A drone's propeller motor has an outer bell that spins on this shaft. The propeller hub is screwed to the bell, so the shaft centres both and carries thrust, but no driving torque.

Depths are below the bell's top face:

- The bell's top is 7 mm thick, with an 18.00 mm bore.
- Above it, the hub has a recess 22.05 mm across and 2.5 mm deep, to be centred by the shaft.
- Two ball bearings with 15 mm bores have their inner rings at 10 to 19 mm and at 39.8 to 48.8 mm, with a loose spacer between.
- An M6 screw with an 18 mm washer comes from below and must clamp both rings and the spacer.
- Thrust pulls the bell upward with up to 270 N at 3,650 rpm.
- Spray and rain reach the motor. Low weight is welcome.
- 4,000 a year.

Everything here is round and on one axis, so the shaft is turned, with both seats, the pilot and the thread in one chucking. That keeps the propeller true to the bearings. Stainless 303 cuts freely and needs no coating on its fits.

A flange 21.96 mm across and 2 mm high lies on the bell. The bell pulls up against it, so thrust does not rely on the press fit, and its rim centres the hub with 0.09 mm of play. Below it, an 18.04 mm seat gives 0.04 mm of interference in the bell.

A 17.4 mm shoulder rests on the upper ring. From there a 15 mm seat runs through both bearings and stops 0.3 mm inside the lower ring's face, so the washer clamps the ring and not the shaft.

The lower 14.5 mm is bored for the M6 thread. Above that a 10 mm bore saves weight and still leaves 2.5 mm of wall under the upper bearing.

CAD program (FreeCAD, mm):

```python
"""Motor shaft. z is up, and the bell's top face lies at z = 82 (BELL_TOP), so a depth below it is 82 - z."""

import FreeCAD as App
import Part
from FreeCAD import Vector

BELL_TOP = 82
STATOR_Z = 48
STATOR_H = 23
STATOR_TOP = STATOR_Z + STATOR_H
BEARING_Z = (33.2, STATOR_TOP - 8)


def turned(points):
    """Revolves a profile of (radius, height) about the z axis."""
    profile = Part.makePolygon([Vector(r, 0, z) for r, z in [*points, points[0]]])
    return Part.Face(profile).revolve(Vector(0, 0, 0), Vector(0, 0, 1), 360)


SHAFT_OUTSIDE = [(7, BEARING_Z[0] + 0.3), (7.5, BEARING_Z[0] + 0.8), (7.5, BEARING_Z[1] + 9), (8.7, BEARING_Z[1] + 9), (9.02, BEARING_Z[1] + 10), (9.02, BELL_TOP), (10.98, BELL_TOP), (10.98, BELL_TOP + 1.6), (10.6, BELL_TOP + 2)]
SHAFT_INSIDE = [(3, BEARING_Z[0] + 0.3), (3, 48), (5, 48), (5, BELL_TOP + 2)]

result = turned([*SHAFT_OUTSIDE, *SHAFT_INSIDE[::-1]])
Part.show(result)
```
